- Water cylinder that lifts a toy's arm; the child should see the water and piston inside.
- Datum: a point on the bore's axis, level with the pivot. x runs toward the open end.
- Pivot: 3.3 mm beside the axis, between two mast plates 20 mm apart. A pin enters from each side with a hexagon plug for a 4.2 mm hole and a 5.0 mm collar, 1.2 mm deep.
- Piston: rubber cup with a free lip of 8.0 mm that needs a 7.6 mm bore. Piston and guide are 16.6 mm long, and the stroke is 16.9 mm.
- A two-piece collar grips a flange at the open end, x 38. It has room for 11.3 mm in diameter and a 1.8 mm hole at x 35.4 for a key.
- Tube: soft PVC, 4 x 2.5 mm, pushed on by hand behind the pivot.
- Other models need a plug for a 4.2 mm hole, opposite the pivot.
- 3 bar; 100,000 a year.

Seeing the piston calls for a clear plastic, and the barrel must also take 3 bar and snap-on fittings, so I choose polycarbonate. With a 7.6 mm bore and a 10 mm outside, the wall carries 0.3 x 7.6/2.4 = 1 MPa. Moulding and handling set the 1.2 mm, not pressure.

The bore runs 33.5 mm, which is piston plus stroke. It has no draft, so the cup's lip is squeezed equally all the way. A side core forms it and, with a 1.4 mm pin at its tip, the passage as far as x -5.5. A second core forms the last 5.5 mm, which is only 1.2 mm wide, and is drawn out through the nozzle's tip. The mouth flares to 8.2 mm to take in the 8.0 mm lip.

The nozzle starts at 2.4 mm to find the tube, swells to a 3.4 mm barb and has a shoulder after 5 mm that shows when the tube is home.

The pivot boss is 19.6 mm wide, which leaves 0.2 mm beside each mast plate. An 11.2 mm flange and a small round key hold the collar against pull and turning. The plug for other models stands on the far side of the axis.

CAD program (FreeCAD, mm):

```python
"""Slave barrel."""

import math
import FreeCAD as App
import Part
from FreeCAD import Vector

DRAFT = 1
WIDE = 7.2
HOLE, SEAT, SEAT_DEPTH = 4.2, 5.2, 1.2
PLAY, LEAD = 0.2, 0.3
CRUSH = 0.2
PLUG_TIGHT, GUIDE_CLEAR = 0.15, 0.05  # three corners of a plug are blunted to this interference, and three stand back from the hole
LAND, LEAST_DRAFT = 2, 0.6  # sockets grip on a straight land and are drafted beyond it
LEDGE = 10
BORE, BARREL, BORE_FLOOR, BARREL_END = 7.6, 10, 4.5, 38
FLANGE, FLANGE_LONG, KEY, KEY_X = 11.2, 1.4, 1.6, 35.4
TUBE_BORE = 2.5
TUBE_GRIP = 5
NOZZLE, NOZZLE_END, PASSAGE, NOZZLE_BORE = 3.5, -11, 1.4, 1.2
NOZZLE_TIP, NOZZLE_BARB, NOZZLE_SHANK, NOZZLE_CONE = TUBE_BORE - 0.1, TUBE_BORE + 0.9, TUBE_BORE + 0.7, 1.5  # for the 2.5 mm bore of the tube
FOOT_HALF, SLAVE_OFFSET, FOOT_PEG_LONG = LEDGE - PLAY, 3.3, 9.5
SLOPE = math.tan(math.radians(LEAST_DRAFT))

X, Y, Z = Vector(1, 0, 0), Vector(0, 1, 0), Vector(0, 0, 1)


def rectangle(x0, x1, y0, y1, z):
    corners = [Vector(x0, y0, z), Vector(x1, y0, z), Vector(x1, y1, z), Vector(x0, y1, z)]
    return Part.makePolygon(corners + corners[:1])


def drafted_disc(point, diameter, height):
    """A disc extruded up from z = 0, narrowing by the draft as it goes."""
    inset = height * math.tan(math.radians(DRAFT))
    return Part.makeCone(diameter / 2, diameter / 2 - inset, height, point)


def drafted_rectangle(x0, x1, y0, y1, height):
    """A rectangle extruded up from z = 0, narrowing by the draft as it goes."""
    inset = height * math.tan(math.radians(DRAFT))
    return Part.makeLoft([rectangle(x0, x1, y0, y1, 0),
                          rectangle(x0 + inset, x1 - inset, y0 + inset, y1 - inset, height)], True, True)


def lens(half):
    """The upper half and its mirror image below the parting at z = 0."""
    return half.fuse(half.mirror(Vector(0, 0, 0), Z))


def turned(profile, axis=Z):
    """A solid of revolution from (along the axis, radius) corners."""
    outward = Y if axis == X else X
    points = [axis * along + outward * radius for along, radius in profile]
    face = Part.Face(Part.makePolygon(points + points[:1]))
    return face.revolve(Vector(0, 0, 0), axis, 360)


def socket(point, diameter, mouth, floor, land):
    """A deep hole, drafted toward the floor, with a lead-in and a straight land at the mouth."""
    inward, radius = math.copysign(1, floor - mouth), diameter / 2
    entry = [(mouth, radius + 0.15), (mouth + inward * LEAD, radius), (mouth + inward * land, radius)]
    return turned([(mouth, 0), *entry, (floor, radius - (abs(floor - mouth) - land) * SLOPE), (floor, 0)]).translated(point)


def peg(length, diameter):
    """A straight peg along z with a lead-in at its tip."""
    return turned([(0, 0), (0, diameter / 2), (length - LEAD, diameter / 2), (length, diameter / 2 - LEAD), (length, 0)])


def regular_prism(radius, sides, length):
    """A regular prism along z with a corner on +x; the radius is to a corner."""
    angles = [2 * math.pi * i / sides for i in range(sides)]
    points = [Vector(radius * math.cos(a), radius * math.sin(a), 0) for a in angles]
    return Part.Face(Part.makePolygon(points + points[:1])).extrude(Vector(0, 0, length))


def hex_peg(length, hole=HOLE):
    """The kit's plug along z, pushed in by thumb: a hexagon with three blunted corners that crush in a round hole, as a knurl does, and three that only guide."""
    hexagon = regular_prism((hole + CRUSH) / 2, 6, length)
    triangle = regular_prism((hole / 2 - GUIDE_CLEAR) / math.cos(math.pi / 3), 3, length)
    return peg(length, hole + PLUG_TIGHT).common(hexagon.common(triangle))


def barrel_bore():
    """The water's room, from the open end to the nozzle's tip."""
    step = NOZZLE_END + TUBE_GRIP + 0.5
    return turned([(NOZZLE_END, 0), (NOZZLE_END, NOZZLE_BORE / 2), (step, NOZZLE_BORE / 2), (step + 1, PASSAGE / 2), (BORE_FLOOR - 1, PASSAGE / 2), (BORE_FLOOR, PASSAGE / 2 + 1), (BORE_FLOOR, BORE / 2),
                   (BARREL_END - 1, BORE / 2), (BARREL_END, BORE / 2 + 0.3), (BARREL_END, 0)], X)


def barrel():
    flange, barb, shoulder = BARREL_END - FLANGE_LONG, NOZZLE_END + NOZZLE_CONE, NOZZLE_END + TUBE_GRIP
    body = turned([(NOZZLE_END, 0), (NOZZLE_END + 0.05, NOZZLE_TIP / 2), (barb, NOZZLE_BARB / 2), (barb + 0.1, NOZZLE_SHANK / 2), (shoulder, NOZZLE_SHANK / 2), (shoulder + 0.2, NOZZLE / 2),
                   (2.2, NOZZLE / 2), (3.4, BARREL / 2), (flange - 0.1, BARREL / 2), (flange, FLANGE / 2),
                   (BARREL_END - 0.1, FLANGE / 2), (BARREL_END, BORE / 2 + 0.3), (BARREL_END, 0)], X)
    key = peg(BARREL / 2 + 1.2, KEY).rotated(Vector(0, 0, 0), X, -90).translated(Vector(KEY_X, 0, 0))
    return body.fuse(key)


pivot = Vector(0, -SLAVE_OFFSET, 0)
part = barrel()
part = part.fuse(lens(drafted_disc(pivot, WIDE + 0.2, FOOT_HALF)))
part = part.fuse(hex_peg(FOOT_PEG_LONG).rotated(Vector(0, 0, 0), X, -90))
part = part.fuse(lens(drafted_rectangle(-2.2, 2.2, -1, 4.6, 3)))
part = part.removeSplitter()
for side in (-1, 1):
    seat = side * (FOOT_HALF - SEAT_DEPTH)
    part = part.cut(socket(pivot, HOLE, seat, side * 2, LAND))
    part = part.cut(Part.makeCylinder(SEAT / 2, SEAT_DEPTH, pivot + Z * seat, Z * side))
part = part.cut(barrel_bore())

result = part.removeSplitter()
Part.show(result)
```
